Each runway column of the sheet gantry needs a base that spreads its load on a concrete floor and holds it down. The column is a rectangular tube, 250 × 150 mm with a 5 mm wall, and stands upright on the middle of the base. Take the column's axis as datum, with x along the 250 side. The worst case is the carriage running into its end buffers at full speed: 20 kN downward together with a moment of 5.3 kN·m that tips the column along x. The floor is uneven by a few millimetres, so the base will be grouted. The hall is dry. We need 320 a year.

The base has to turn a tipping moment into anchor pull without bending. I use a 270 × 290 mm plate of S235, laser-cut with its holes and welded to the tube. It stands out 10 mm beyond the short sides for the weld and 70 mm beyond the long sides for the anchors. Four 17.5 mm holes at 180 × 224 take M16 anchors, whose centres lie 37 mm from the tube's face, so a socket fits.

Tipping about the far edge, the anchors have a lever of 90 + 135 = 225 mm. Two of them share 5.3 / 0.225 = 23.6 kN, 11.8 kN each. Over the 37 mm to the tube, spread on about 90 mm of plate, that bends 15 mm steel to about 130 MPa. A 10 mm plate would reach 290 MPa and yield. The 40 mm hole in the middle lets trapped air escape as the grout fills the gap below.

The model, in build123d:

```python
"""Foot plate."""

from build123d import *

SIDES = (-1, 1)
CLEAR = {4: 4.5, 5: 5.5, 6: 6.6, 8: 9, 10: 11, 12: 13.5, 14: 16, 16: 17.5}  # clearance holes by thread
FOOT_W, FOOT_D, FOOT_T, FOOT_BOLTS, GROUT_HOLE = 270, 290, 15, (180, 224), 40


def grid(a, b, x=0, y=0):
    """The four corners of a pattern a by b."""
    return [(x + i * a / 2, y + j * b / 2) for i in SIDES for j in SIDES]


def blank(outline, t, *patterns):
    """A flat piece: its outline, and round holes as (diameter, spots)."""
    with BuildPart() as flat:
        with BuildSketch():
            add(outline)
            for d, spots in patterns:
                with Locations(*spots):
                    Circle(d / 2, mode=Mode.SUBTRACT)
        extrude(amount=t)
    return flat.part


def panel(w, h, radius=4, x=0, y=0):
    with BuildSketch() as shape:
        with Locations((x, y)):
            RectangleRounded(w, h, radius)
    return shape.sketch


result = blank(panel(FOOT_W, FOOT_D, 10), FOOT_T, (CLEAR[16], grid(*FOOT_BOLTS)), (GROUT_HOLE, [(0, 0)]))
```
